- The bar that an ROV's manipulator grips, at the end of a short rope handle.
- Datum: the middle of the bar, where a round steel ferrule, 14 mm across, meets it at a right angle.
- The jaw is 60 mm wide and straddles the ferrule.
- Pull: 2 kN along the ferrule, taken by the jaw as 1 kN on each side, about 15 mm from the middle. The handle is proof-loaded to twice that.
- The ferrule must be located along the bar while it is being fixed.
- Seawater, with knocks from steel jaws.
- Yearly need: 40.

A jaw 60 mm wide rarely closes dead centre, so the bar is 76 mm long and gives 8 mm of margin at each end. Round 316 bar of 14 mm needs only facing, a 0.5 mm chamfer at each end and one cut.

That cut is a flat-bottomed seat, 14.5 mm across and 3 mm deep. It is wider than the bar, so it leaves a flat with a curved wall at each end. The walls keep the ferrule in the middle, and the flat keeps it square for welding.

The seat is also the weakest section, with 11 mm of depth left and a section modulus of about 180 mm³. The pull bends it with 1,000 N x 15 mm = 15 N m, or 83 MPa. The proof load doubles that to about 165 MPa, still below the 205 MPa yield of soft 316. A deeper seat would locate no better and would cost strength.

The model, in CadQuery:

```python
"""Crossbar. Lies along Z about its middle, with the ferrule's socket toward +Y."""

import cadquery as cq

EDGE = 0.5  # broken edge
FERRULE_D = 14  # once swaged onto the rope
BAR_D = 14
BAR_L = 76
BAR_HOLE_D = FERRULE_D + 0.5
BAR_HOLE_DEPTH = 3  # only locates the ferrule for welding, and leaves the bar its strength


bar = (
    cq.Workplane("XY")
    .circle(BAR_D / 2)
    .extrude(BAR_L / 2, both=True)
    .faces("<Z or >Z")
    .edges()
    .chamfer(EDGE)
)
socket = (
    cq.Workplane("XZ", origin=(0, BAR_D / 2, 0))
    .circle(BAR_HOLE_D / 2)
    .extrude(BAR_HOLE_DEPTH)
)

result = bar.cut(socket)
```
